- Closes an assembly hole in a robot arm's castings. Each arm has two such holes: one for driving screws, one for reaching a belt.
- Hole: 42 mm bore through a land 5.5 mm thick, with a chamfered mouth.
- In front of the land is a recess 46 mm across and at least 1.5 mm deep. Nothing may stand out of the shallower one, because the wrist swings past it.
- Beside each recess a blade can get under the plug's edge.
- Fitted by hand without tools, and taken out a few times in the arm's life.
- No load; dry hall; visible, white.
- 3,000 a year.

A plug that goes in by hand and comes out with a blade calls for a snap fit, and acetal springs well. For 3,000 a year I turn it from bar and slit it on the mill, which saves a mould.

The head is 45.5 mm across and 1.5 mm thick, so it lies flush in the shallower recess. Behind it a skirt of 41.96 mm fits the bore. Boring it out to 40 mm leaves a wall of 1 mm, and ten slots, 4 mm wide, divide it into ten fingers.

Each finger has a barb 0.6 mm high, just behind the 5.5 mm land. Going in, a finger bends by about 0.6 mm over 6 mm of length: a strain of 1.5 × 1 × 0.6 / 36 = 2.5%, which acetal bears. The barb's back slopes over 1 mm, so that prying the head draws the fingers in again and doesn't shear them.

The model, in CadQuery:

```python
"""Fork plug."""

import cadquery as cq

NOTCH = 4  # width of the slots between the fingers
EDGE = 0.4
PLAY = 0.04
LARGE_BARB, BARB_LAND, BARB_LENGTH = 0.6, 0.4, 1.5
PLUG_D = 42

start, top = -1.5, 8.5
flange_r = (PLUG_D + 3.5) / 2
r = (PLUG_D - PLAY) / 2
barb, ramp = 6.5, 1  # z of the catching edge; length of its sloped back
crest = r + LARGE_BARB
depth = 8

# The outer profile, with its barb
profile = [
    (0, start),
    (flange_r - EDGE, start),
    (flange_r, start + EDGE),
    (flange_r, -EDGE),
    (flange_r - EDGE, 0),
    (r, 0),
    (r, barb - ramp),
    (crest, barb),
    (crest, barb + BARB_LAND),
    (r, barb + BARB_LENGTH),
    (r, top - EDGE),
    (r - EDGE, top),
    (0, top),
]

result = (
    cq.Workplane("XZ")
    .polyline(profile)
    .close()
    .revolve(360, (0, 0, 0), (0, 1, 0))
    .faces(">Z")
    .workplane(origin=(0, 0, top))
    .circle((PLUG_D - 2) / 2)
    .cutBlind(-depth)
    # ten spring fingers
    .polarArray((PLUG_D - 4) / 2 + 3 / 2, 18, 360, 10)
    .slot2D(3 + NOTCH, NOTCH)
    .cutBlind(-depth)
)
```
